- Forms one goods compartment of a delivery robot: guests see it, reach into it and spill in it.
- Must take a bag 210 wide, 280 deep and 200 high, on a loose tray, and hold at least 20 litres.
- Datum: the middle of the compartment's mouth.
- Front: a door frame sheet with an opening of 287.6 × 262.6, corners R18; its face is 0.8 behind the datum. The gap must be covered.
- Back: a flat bulkhead, 359.8 behind the datum, to which the part is fixed. It may be drilled to suit.
- Below: a shelf, which can be set to the part's slope.
- In the mouth: a separate sill, cemented in flush with the front. It is 5 thick and rises 26 above the floor, to stop the tray and dam what is spilt.
- Load: 7.5 kg of goods, with knocks as the robot rolls over thresholds.
- Wiped with cleaning agents.
- Each robot has two; 4,000 a year.

A smooth tub without seams is the easiest thing to wipe, and 4,000 a year pay for its mould. I choose ABS with 3 mm walls.

The tub is drawn off toward its closed back, so it narrows by 1 degree a side. Over 360 mm that takes 12.6 from width and height: 280 × 255 at the mouth becomes about 267 × 242 at the back. The bag still fits easily, and some 24 litres remain.

Outside, the mouth measures 286 × 261 and leaves 0.8 a side in the door frame, since a moulding this large shrinks by varying amounts. A flange 4 wide hides that gap. Corners of R15 at the mouth, which taper to about R9 at the back, and a rounded back edge leave no place for dirt in the tub itself.

The taper also makes the floor fall by 6.3 toward the mouth, so what is spilt runs forward. The sill must therefore be cemented in without a gap. Behind it a square corner remains, just where spills gather, so a smoothed bead of sealant must round it. Above it 229 of height remain, enough to lift the bag of 200 over it.

Four screws go through the back into the bulkhead. They sit at ±110 and ±90, where a long driver reaches them through the mouth. The floor rests on the shelf, so the screws needn't carry the goods alone.

The part in CadQuery (millimetres):

```python
"""Bay liner. 24 litres; its origin is the middle of its mouth, behind the flange."""

import cadquery as cq

wall = 3
draft = 1
shrink_play = 0.8  # a side, where a large moulding meets sheet metal
sheet = 2
bulkhead_y = -135
fascia_y = 226
bay_w, bay_h, bay_corner, bay_flange = 280, 255, 15, 4
mouth_y = fascia_y + shrink_play
bay_depth = mouth_y - bulkhead_y - sheet
bay_screw = (110, 90)
CLEAR = {3: 3.4, 4: 4.5, 6: 6.6}


def rounded(w, h, r):
    return cq.Sketch().rect(w, h).vertices().fillet(r)


def liner_body():
    body = (
        cq.Workplane("XZ")
        .placeSketch(rounded(bay_w + 2 * wall, bay_h + 2 * wall, bay_corner + wall))
        .extrude(bay_depth, taper=draft)
        .faces("<Y")
        .edges()
        .fillet(8)
    )
    flange = (
        cq.Workplane("XZ")
        .placeSketch(
            rounded(
                bay_w + 2 * (wall + bay_flange),
                bay_h + 2 * (wall + bay_flange),
                bay_corner + wall + bay_flange,
            )
        )
        .extrude(-wall)
    )
    return body.union(flange)


room = (
    cq.Workplane("XZ", origin=(0, wall, 0))
    .placeSketch(rounded(bay_w, bay_h, bay_corner))
    .extrude(bay_depth, taper=draft)
    .faces("<Y")
    .edges()
    .fillet(8 - wall)
)
liner = (
    liner_body()
    .cut(room)
    .faces("<Y")
    .workplane(origin=(0, 0, 0))
    .rarray(2 * bay_screw[0], 2 * bay_screw[1], 2, 2)
    .hole(CLEAR[4], 2 * wall)
)

result = liner
```
